Upright stiffener of a long gripper finger that carries half a wheel. 600 a year, for left and right fingers.

- Datum: the finger's outer face at the carrier's back; x forwards, z up from the carrier's mid-height.
- The steel carrier is 21 mm thick and 72 mm high. Its end face is 15 mm inside the finger's outer face, with an M6 thread at x 10.5, z 0 and two 6 mm dowels at x 10.5, z ±27.
- A horizontal finger plate lies against z −36, with 6.6 mm holes at x 47, 112, 177 and 242, 7.5 mm in from the outer face.
- The wheel's centre is at x 319. Between z −36 and 39 the wheel comes no nearer than 31 mm to the outer face; above that its rim spreads outwards.
- Load: 370 N vertically, at the wheel's centre.
- The finger should be light, since it hangs far out on a robot.
- Coolant and chips.

Bending is greatest at the carrier and dies away towards the wheel, so the rib tapers: 72 mm high at the root, 16 mm at its end, 305 mm out. A window near the root takes out metal from mid-height, where it does little. The top stays at z 36, under the rim.

It is 15 mm thick, which fills the step beside the carrier and leaves metal round the M6 threads in its lower edge. I choose 7075 for strength at low mass. The blank is laser-cut with stock, and its edges are milled back to sound metal.

Two dowels, 54 mm apart, carry the moment: 370 × 0.3085 / 0.054 = 2.1 kN each. Both stand in round holes reamed 0.02 mm over size and closely placed, because the flat side of a slot would dent. One M6 screw only clamps. Its hole is countersunk on both faces, so the same rib serves the other hand, still the same way up but with its other face outwards.

The model, in build123d:

```python
"""Finger rib. Drawn flat: x is the brief's x, y is its z, and z = 0 is mid-thickness, 7.5 mm in from the finger's outer face."""

import math
from typing import NamedTuple
from build123d import *

Y = Vector(0, 1, 0)
Z = Vector(0, 0, 1)
BOTH = (1, -1)
LEAD_IN = 0.4  # chamfer at the mouth of tapped and reamed holes
DOWEL_SLIP = 0.02
G18 = 9.728  # ISO 228 G1/8
PITCH = {3: 0.5, 4: 0.7, 5: 0.8, 6: 1, 8: 1.25, 10: 1.5, G18: 0.907}
CORE = {3: 2.5, 4: 3.3, 5: 4.2, 6: 5, 8: 6.8, 10: 8.5, G18: 8.8}
CLEAR = {3: 3.4, 4: 4.5, 5: 5.5, 6: 6.6, 8: 9, 10: 11}


class Holes(NamedTuple):
    """Like holes: their mouths, the way out of the metal, size, depth, and a counterbore (d, depth) or countersink (d,)."""
    at: list
    out: Vector
    d: float
    depth: float
    kind: str = "drilled"  # drilled, flat (bottomed), reamed or tapped
    through: bool = False
    seat: tuple = ()

    @property
    def pilot(self):
        """Size, depth and point angle of the drill."""
        if self.kind == "tapped" and self.d == G18:
            return CORE[G18], self.depth + 1.5, 180
        if self.kind == "tapped":
            return CORE[self.d], self.depth + 3 * PITCH[self.d], 140
        if self.kind == "reamed":
            return round(self.d) - 0.2, self.depth + 0.6, 140 if self.through else 180
        return self.d, self.depth, 180 if self.kind == "flat" else 140


def tan(angle):
    return math.tan(math.radians(angle))


HEAD_Z = 36
CARRIER_THICK = 21
RIB = 15
ROOT_X = CARRIER_THICK / 2
WINDOW_CORNER = 5.5
RIB_EDGE = [(0, -HEAD_Z), (305, -HEAD_Z), (305, -20), (32, HEAD_Z), (0, HEAD_Z)]
RIB_RADII = {RIB_EDGE[2]: 8, RIB_EDGE[3]: 40}
RIB_WINDOW = [(30, -13), (134, -13), (134, -1), (30, 22)]
RIB_SCREWS, RIB_DOWEL_Z = (47, 112, 177, 242), 27
RIB_HOLE = {s: Holes([(ROOT_X, 0, s * RIB / 2)], Z * s, CLEAR[6], RIB, through=True, seat=(13.5,)) for s in BOTH}  # for ISO 10642 M6
RIB_DOWELS = Holes([(ROOT_X, s * RIB_DOWEL_Z, RIB / 2) for s in BOTH], Z, 6 + DOWEL_SLIP, RIB, "reamed", through=True)
RIB_TAPS = Holes([(x, -HEAD_Z, 0) for x in RIB_SCREWS], -Y, 6, 12, "tapped")


def facing(at, out):
    """A place whose z points along out."""
    return Plane(Vector(at), z_dir=out).location


def rounded(points, radii=None):
    """A sketch of a polygon, with one radius at all corners or {corner: radius}."""
    with BuildSketch() as sketch:
        with BuildLine():
            Polyline(*points, close=True)
        make_face()
        round_corners(sketch, radii if isinstance(radii, dict) else dict.fromkeys(points, radii) if radii else {})
    return sketch.sketch


def round_corners(sketch, radii):
    for corner, radius in radii.items():
        fillet(sketch.vertices().sort_by_distance(corner)[0], radius)


def prism(sketch, plane, amount, mode=Mode.ADD):
    """Extrudes a flat sketch from a plane, along the plane's normal."""
    extrude(plane * sketch, amount, dir=plane.z_dir, mode=mode)


def turned(outline, mode=Mode.ADD):
    """Revolves (radius, z) points about z."""
    revolve(Plane.XZ * rounded(outline), Axis.Z, mode=mode)


def hole_shape(h):
    """The room that one hole takes, under z = 0."""
    r = h.d / 2
    outline = [(r, 0), (r, -h.depth)]
    if len(h.seat) == 2:
        outline[:1] = [(h.seat[0] / 2, 0), (h.seat[0] / 2, -h.seat[1]), (r, -h.seat[1])]
    elif h.seat or h.kind in ("tapped", "reamed"):
        mouth = h.seat[0] / 2 if h.seat else r + LEAD_IN
        outline[:1] = [(mouth, 0), (r, r - mouth)]
    d, depth, point = h.pilot
    if not h.through and d < h.d:
        outline += [(d / 2, -h.depth), (d / 2, -depth)]
    tip = h.depth if h.through else depth + d / 2 * tan(90 - point / 2)
    with BuildPart() as room:
        turned([(0, 0), *outline, (0, -tip)])
    return room.part


def drill(*sets):
    for h in sets:
        room = hole_shape(h)
        with Locations(*(facing(at, h.out) for at in h.at)):
            add(room, mode=Mode.SUBTRACT)


with BuildPart() as rib:
    prism(rounded(RIB_EDGE, RIB_RADII), Plane.XY.offset(-RIB / 2), RIB)
    prism(rounded(RIB_WINDOW, WINDOW_CORNER), Plane.XY.offset(-RIB / 2), RIB, Mode.SUBTRACT)
    drill(*RIB_HOLE.values(), RIB_DOWELS, RIB_TAPS)

result = rib.part
```
